This piece ties a toothed belt to the underside of a carriage. Datum: the carriage's underside, the belt's back, and the clamp's centre along the belt.

The belt is 15 mm wide and 2.4 mm thick over its teeth; its edges run 6 and 21 mm below the carriage. A toothed plate, 21 mm long, presses it from the tooth side and must stop in the plane of the tooth tips. The plate covers 0.5 to 26.5 mm below the carriage and has M3 threads 6 mm either side of centre, 3.2 and 23.8 mm down.

The carriage passes M4 screws from above, 11 and 20 mm along and 4 mm behind the belt's back.

A fixed floor lies 28 mm below the carriage, and a guide rail 11.6 mm behind the belt. The belt pulls up to 210 N either way. Make 600 a year, for a dry interior.

The belt must lie in a channel, not under a bare clamp, so that the toothed plate stops on solid lands and every belt is squeezed alike. The channel is 15.4 mm wide and 2.4 mm deep, with a land above and below it.

Behind the belt stands an 8 mm jaw. Four M3 screws pass it in 3.4 mm holes; with low button heads, 1.65 mm high, they clear the rail by 2 mm. The piece ends 26.5 mm below the carriage, 1.5 mm above the floor.

The top has two M4 threads, 8 mm deep. The belt pulls 13.5 mm below the joint: 210 x 13.5 = 2.8 N m, which puts about 200 N on the harder-worked screw. The body extends 24 mm on that side and 11 mm on the other, and its lower corner is cut off at a slope.

It is milled from 6061 with the channel up, and tapped in a jig.

The part in FreeCAD (millimetres):

```python
"""Belt anchor."""

import FreeCAD as App
import Part
from FreeCAD import Vector

PITCH = {3: 0.5, 4: 0.7, 5: 0.8, 6: 1.0, 8: 1.25}
CLEAR = {3: 3.4, 4: 4.5, 5: 5.5, 6: 6.6, 8: 9}
PULLEY_D = 18.34
BELT_Z, BELT_T, TOOTH_H = (7, 22), 1.2, 1.2
BELT_IN, BELT_OUT = PULLEY_D / 2, PULLEY_D / 2 + BELT_T
LAND_Y = BELT_IN - TOOTH_H
JAW_T = 8
CLAMP_Z = (1.5, 27.5)
CLAMP_SCREWS = [(x, z) for x in (-6, 6) for z in (4.2, 24.8)]
ANCHOR_X, ANCHOR_SCREWS = (-11, 24), (11, 20)
GUIDE_H = 28
PY = Vector(0, 1, 0)
NZ = Vector(0, 0, -1)


def span(width, middle=0):
    return middle - width / 2, middle + width / 2


def block(x, y, z):
    return Part.makeBox(x[1] - x[0], y[1] - y[0], z[1] - z[0], Vector(x[0], y[0], z[0]))


def drill(part, spots, way, d, depth):
    return part.cut([Part.makeCylinder(d / 2, depth, Vector(*spot), way) for spot in spots])


def tap(part, spots, way, size, depth):
    """A blind thread, its core drilled three pitches deeper."""
    part = drill(part, spots, way, size, depth)
    return drill(part, spots, way, size - PITCH[size], depth + 3 * PITCH[size])


def belt_channel(part):
    """The belt lies between two lands, on which the toothed plate is screwed down."""
    part = part.cut(block(span(2 * ANCHOR_X[1]), (LAND_Y, BELT_OUT), (BELT_Z[0] - 0.2, BELT_Z[1] + 0.2)))
    return drill(part, [(x, LAND_Y, z) for x, z in CLAMP_SCREWS], PY, CLEAR[3], BELT_OUT + JAW_T - LAND_Y)


def make_belt_anchor():
    """Is screwed under its carriage on the bench.

    x counts from the clamp's centre, y from the pulleys' axis (the belt's back is at y = 10.37), and z up from the fixed floor (the carriage's underside is at z = 28).
    """
    (nose, tail), low = ANCHOR_X, CLAMP_Z[0]
    corners = [(nose, low), (-nose, low), (tail, low + 10), (tail, GUIDE_H), (nose, GUIDE_H)]
    outline = Part.makePolygon([Vector(x, LAND_Y, z) for x, z in corners + corners[:1]])
    part = Part.Face(outline).extrude(PY * (BELT_OUT + JAW_T - LAND_Y))
    part = belt_channel(part)
    return tap(part, [(x, BELT_OUT + JAW_T / 2, GUIDE_H) for x in ANCHOR_SCREWS], NZ, 4, 8)


result = make_belt_anchor()
Part.show(result)
```
